A data radio in an aircraft's pod turns up to 8 W into heat and needs a way to shed it to the passing air, at 20 m/s or more and up to 45 °C. This part closes the opening beside the radio and carries it. From the opening's centre, the pod has a flat recess of 126.6 × 64.6 mm with 4 mm corners, a clear hole of 104 × 54 mm inside it, and M2.5 inserts at ±57 and ±26 mm. The radio is 84 × 46 × 14 mm, weighs 95 g, and has M2.5 threads, 4 mm deep, at ±32 and ±15 mm. The outside meets rain and sun. The yearly need is 100.

Heat decides the material. A nylon lid would insulate the radio, so the lid is 6061 aluminium and the radio is screwed flat against its back. At 20 m/s, with about 50 W/m²K over 0.0081 m², 8 W warms it by some 20 K. Full sun on the black face, 800 W/m² of which it takes up about 85 %, adds 5.5 W and another 14 K. At 45 °C the plate then reaches about 80 °C, so the radio has to be rated for 85 °C at its base.

Standing still it sheds far less, about 12 W/m²K. Full sun alone then brings the black plate some 55 K above the air, to about 100 °C on a 45 °C day, which is too hot for the radio. So the outside must be painted white, which takes up only about a third as much sun: the plate then stands at about 65 °C and flies at about 70 °C. From there, radio and plate together warm by about 4 K a minute at full power on the ground, so long transmission on the ground has to be avoided.

The outline is 126 × 64 mm with 4 mm corners, which leaves 0.3 mm all round in the recess. It is laser-cut from 1.5 mm sheet, tumbled to take off the sharp edges, and anodised against weather and to radiate better. The black matches the pod's other plates; it radiates hardly better than clear anodising and takes up more sun, hence the white paint that the outside needs. Eight 2.9 mm holes take M2.5 screws: four into the pod, four into the radio. Through 1.5 mm of plate, a 5 mm screw enters the radio by 3.5 mm and stops short of the thread's end.

The model, in FreeCAD:

```python
"""Left side plate. The radio's heat sink."""

import FreeCAD as App
import Part
from FreeCAD import Vector

CLEAR = {2.5: 2.9, 3: 3.4, 4: 4.5}  # clearance holes
PLATE_T = 1.5
SIDE_L = 126
SIDE_H = 64
SIDE_SCREWS = [(u, v) for u in (-57, 57) for v in (-26, 26)]
RADIO_SCREWS = [(x, y) for x in (-32, 32) for y in (-15, 15)]
w = SIDE_L
h = SIDE_H
r = 4
holes = SIDE_SCREWS + RADIO_SCREWS
d = 2.5

piece = Part.makeBox(w, h, PLATE_T, Vector(-w / 2, -h / 2, 0))
corners = [e for e in piece.Edges if e.BoundBox.ZLength > PLATE_T / 2]
piece = piece.makeFillet(r, corners)
piece = piece.cut([Part.makeCylinder(CLEAR[d] / 2, PLATE_T, Vector(x, y, 0)) for x, y in holes])

result = piece
Part.show(result)
```
